On the elbow of a palletizing robot, a rocker passes the wrist's levelling moment, up to 500 N m, from one link to another. Its hub turns on a fixed axle at (0, 0) with two tapered roller bearings, 60 x 95 x 23, and a 95 mm seal. Let w run outward from the hub's inner face; the axle enters at w = 0. At (-340, 192) it carries a fixed pin with a 45 mm collar and six M8 threads on a 30 mm circle, for a link whose face lies at w = -4. At (320, 270) another link's pin enters from outside, past a face at w = 70, into two bearings 35 x 62 x 18 with a 62 mm seal. A cap closes each bearing bore at the end away from the pin's entry, with six M6 screws on a 112 mm circle at the hub and six M5 on a 76 mm circle at (320, 270). Either link may pull or push with 4.5 kN. A harness clamp with M6 screws on 52 mm centres sits on the upper edge near (228, 274), at w = 30, turned 29° from x. Yearly need: 200, for dusty halls.

Three parallel axes must keep their distances under a reversing moment, so stiffness comes first. Ductile iron is more than twice as stiff as aluminium, and a sand casting brings plate and bosses together in one piece.

The body is a 36 mm plate in the shape of a wide triangle. One window lightens the middle, and the edge above it ties the two arms together, so they don't bend alone. A pocket in the outer side of each arm leaves a 13 mm web inside a rim.

The hub boss is 138 across and 78 long, the two outer ones 94 across and 66 long. In the bearing bosses, both cups press against an 8 mm rib. The rear boss has a 20 mm deep recess for the pin's collar, with six screws from behind. The front boss ends at w = 66, 4 mm from its link. A milled seat on the upper edge takes the harness clamp.

CAD program (CadQuery, mm):

```python
"""Rocker. The hub's inner face, w = 0, lies at z = -180, and w runs toward -z."""

import math
import cadquery as cq

REAR_CRANK = (-340, 192)                   # the rear pin, from the hub's axis
UPPER_CRANK = (320, 270)                   # the front bearings, from the hub's axis
DRAFT = 1.5
STOCK = 3
LEAD_IN = 0.8
M = {5: dict(pitch=0.8, core=4.2, clear=5.5, head=8.5),      # ISO coarse threads and ISO 4762 heads
     6: dict(pitch=1, core=5, clear=6.6, head=10),
     8: dict(pitch=1.25, core=6.8, clear=9, head=13)}

LINK_PIVOT = dict(outer=62, wide=18, collar=45, seal_wide=7, boss=94, length=66,
                  bolt=8, pcd=30, cap_pcd=76, cap_bolt=5)            # ISO 355 32007X, KM7
MAIN_PIVOT = dict(outer=95, wide=23, collar=70, seal_wide=8, boss=138, length=78,
                  bolt=10, pcd=46, cap_pcd=112, cap_bolt=6)          # ISO 355 32012X, KM12
PIN_SPIGOT = 20
PIN_GRIP = 21
CAP_THREAD = 14
RIB_WIDE, RIB_HIGH = 8, 4                                       # both cups are pressed against the rib between them
CUP_GRIP = 0.04
ROCKER_FACE, ROCKER_PLATE, ROCKER_PARTING = -180, (-228, -192), -204
ROCKER_OUTLINE = ((-366, 168, 10), (-150, 62, 300), (-40, -48, 30), (40, -48, 30), (190, 150, 400), (350, 238, 10), (300, 300, 10), (10, 138, 640), (-330, 230, 10))
ROCKER_WINDOW = ((-125, 138, 12), (-52, 78, 20), (48, 78, 20), (108, 156, 12), (-5, 132, 300))
ROCKER_POCKETS = (((-290, 152, 6), (-140, 72, 6), (-92, 30, 6), (-76, 60, 6), (-152, 132, 10), (-140, 164, 6), (-278, 200, 6)),
                  ((84, 34, 6), (176, 156, 60), (272, 220, 6), (256, 254, 6), (134, 188, 6), (128, 150, 6), (70, 66, 6)))
ROCKER_CLAMP = (228, 274, 29)
HARNESS_BLOCK_SPAN = 52
FLIP = cq.Location((0, 0, 0), (1, 0, 0), 180)


def depth(z):
    return cq.Location((0, 0, z))


def contour(corners):
    """A flat face through corners (x, y, radius)."""
    points, runs = [cq.Vector(x, y) for x, y, _ in corners], []
    for k, (at, (_, _, radius)) in enumerate(zip(points, corners)):
        back, on = (points[k - 1] - at).normalized(), (points[(k + 1) % len(points)] - at).normalized()
        half = back.getAngle(on) / 2
        middle = at + (back + on).normalized() * (radius / math.sin(half) - radius)
        runs.append((at + back * (radius / math.tan(half)), middle, at + on * (radius / math.tan(half))))
    path = cq.Workplane("XY").moveTo(runs[0][0].x, runs[0][0].y)
    for k, (start, middle, end) in enumerate(runs):
        if k:
            path = path.lineTo(start.x, start.y)
        path = path.threePointArc((middle.x, middle.y), (end.x, end.y))
    return cq.Sketch().face(path.close().val())


def oblong(x0, x1, y0, y1, radius):
    return contour(((x0, y0, radius), (x1, y0, radius), (x1, y1, radius), (x0, y1, radius)))


def disc(d, x=0, y=0):
    return cq.Sketch().push([(x, y)]).circle(d / 2)


def slab(face, z0, z1, parting, edge=0, draft=DRAFT):
    """A cast boss, rib or pocket from z0 to z1: widest at the parting, its free ends rounded."""
    widest = min(max(parting, z0), z1)
    body = cq.Workplane("XY")
    for end in sorted({z0, z1} - {widest}):
        half = cq.Workplane("XY").placeSketch(face).extrude(abs(end - widest), taper=draft)
        if edge:
            half = half.faces(">Z").edges().fillet(edge)
        if end < widest:
            half = half.mirror("XY")
        body = body.union(half.translate((0, 0, widest)))
    return body


def turned(outline):
    """A solid of revolution about Z through corners (r, z)."""
    return cq.Workplane("XZ").polyline(outline).close().revolve(360, (0, 0, 0), (0, 1, 0))


def copies(cutter, places):
    return places.eachpoint(lambda place: cutter.val().moved(place), True)


def drilled(d, deep):
    return cq.Workplane("XY", origin=(0, 0, -deep)).circle(d / 2).extrude(deep + 0.5)


def tapped(size, deep):
    """Blind threads, drilled three pitches deeper."""
    core, floor = M[size]["core"] / 2, deep + 3 * M[size]["pitch"]
    return turned(((0, 0.5), (size / 2, 0.5), (size / 2, -deep), (core, -deep), (core, -floor), (0, -floor - 0.6 * core)))


def machined(at, face, steps):
    """A face skimmed over a diameter, and bores (diameter, depth) under it."""
    outline = [(0, STOCK + 2), (face / 2, STOCK + 2), (face / 2, 0)]
    if steps:
        mouth = steps[0][0] / 2
        outline += [(mouth + LEAD_IN, 0), (mouth, -LEAD_IN)]
        for k, (d, deep) in enumerate(steps):
            if k:
                outline.append((d / 2, -steps[k - 1][1]))
            outline.append((d / 2, -deep))
    outline.append((0, outline[-1][1]))
    return copies(turned(outline), cq.Workplane(cq.Plane(at)))


def seat_back(pivot):
    """From a boss's inner face to the pin's shoulder, which the first cone stops on."""
    return pivot["seal_wide"] + 1


def cup_seat(pivot):
    """The bore for a cup with a seal in front of it."""
    return pivot["outer"] - CUP_GRIP, seat_back(pivot) + pivot["wide"]


def rib_bore(pivot):
    return pivot["outer"] - 2 * RIB_HIGH


def boss_core(pivot, x=0, y=0):
    return disc(rib_bore(pivot) - 2 * STOCK - 2, x, y)


def bearing_boss(pivot, at):
    """Both sides of a boss that holds a pivot's bearings; at lies on its inner face, z toward the cap."""
    (bore, deep), length, face = cup_seat(pivot), pivot["length"], pivot["boss"] + 4
    steps = ((bore, length - deep - RIB_WIDE), (rib_bore(pivot), length - deep + 1))
    return [(at * depth(length), face, steps), (at * FLIP, face, ((bore, deep),))]


def cast_through(face, z0, z1, parting):
    """An opening that both halves of the mould leave."""
    upper = slab(face, parting, z1 + 2 * STOCK, z1 + 2 * STOCK)
    lower = slab(face, z0 - 2 * STOCK, parting, z0 - 2 * STOCK)
    return upper, lower


def pin_boss(pivot, at, thick):
    """Both sides of a boss that a pivot's pin is screwed to; at lies on the face toward the bearings."""
    face = pivot["boss"] + 4
    heads = ((pivot["pcd"] + M[pivot["bolt"]]["head"] + 3, thick - PIN_SPIGOT - PIN_GRIP),)
    return [(at, face, ((pivot["collar"], PIN_SPIGOT),)), (at * depth(-thick) * FLIP, face, heads)]


def pin_bolts(pivot, at):
    return cq.Workplane(cq.Plane(at * depth(-PIN_SPIGOT - PIN_GRIP) * FLIP)).polarArray(pivot["pcd"] / 2, 0, 360, 6)


def cap_bolts(pivot, at):
    return cq.Workplane(cq.Plane(at)).polarArray(pivot["cap_pcd"] / 2, 0, 360, 6)


def block_bolts(span, at):
    return cq.Workplane(cq.Plane(at)).pushPoints([(-span / 2, 0), (span / 2, 0)])


ROCKER_HUB = depth(ROCKER_FACE) * FLIP
ROCKER_REAR = cq.Location((*REAR_CRANK, ROCKER_FACE))
ROCKER_UPPER = cq.Location((*UPPER_CRANK, ROCKER_FACE - LINK_PIVOT["length"]))
ROCKER_CLAMP_AT = (cq.Location((*ROCKER_CLAMP[:2], sum(ROCKER_PLATE) / 2))
                   * cq.Location((0, 0, 0), (0, 0, 1), ROCKER_CLAMP[2])
                   * cq.Location((0, 0, 0), (1, 0, 0), -90))
ROCKER_SEATS = [*bearing_boss(MAIN_PIVOT, ROCKER_HUB), *bearing_boss(LINK_PIVOT, ROCKER_UPPER), *pin_boss(LINK_PIVOT, ROCKER_REAR, LINK_PIVOT["length"]),
                (ROCKER_CLAMP_AT, 92, ())]


def rocker_casting():
    low, high = ROCKER_FACE - MAIN_PIVOT["length"], ROCKER_FACE
    rocker = slab(contour(ROCKER_OUTLINE), *ROCKER_PLATE, ROCKER_PARTING, 5)
    rocker = rocker.union(slab(disc(MAIN_PIVOT["boss"]), low - STOCK, high + STOCK, ROCKER_PARTING))
    for at in (REAR_CRANK, UPPER_CRANK):
        rocker = rocker.union(slab(disc(LINK_PIVOT["boss"], *at), ROCKER_FACE - LINK_PIVOT["length"] - STOCK, high + STOCK, ROCKER_PARTING))
    pad = slab(oblong(-40, 40, -30, 2, 5), ROCKER_PLATE[0] + 2, ROCKER_PLATE[1] - 2, ROCKER_PARTING)
    rocker = rocker.union(pad.rotate((0, 0, 0), (0, 0, 1), ROCKER_CLAMP[2]).translate((*ROCKER_CLAMP[:2], 0)))
    for window in (contour(ROCKER_WINDOW), boss_core(MAIN_PIVOT), boss_core(LINK_PIVOT, *UPPER_CRANK)):
        for half in cast_through(window, low, high, ROCKER_PARTING):
            rocker = rocker.cut(half)
    for pocket in ROCKER_POCKETS:
        rocker = rocker.cut(slab(contour(pocket), ROCKER_PLATE[0] - 2, ROCKER_PARTING - 1, -400, 3))
    return rocker


rocker = rocker_casting()
for seat in ROCKER_SEATS:
    rocker = rocker.cut(machined(*seat))
rocker = (
    rocker
    .cut(copies(tapped(MAIN_PIVOT["cap_bolt"], CAP_THREAD), cap_bolts(MAIN_PIVOT, ROCKER_SEATS[0][0])))
    .cut(copies(tapped(LINK_PIVOT["cap_bolt"], CAP_THREAD), cap_bolts(LINK_PIVOT, ROCKER_SEATS[2][0])))
    .cut(copies(drilled(M[LINK_PIVOT["bolt"]]["clear"], PIN_GRIP + 1), pin_bolts(LINK_PIVOT, ROCKER_REAR)))
    .cut(copies(tapped(6, 12), block_bolts(HARNESS_BLOCK_SPAN, ROCKER_CLAMP_AT)))
)

result = rocker
```
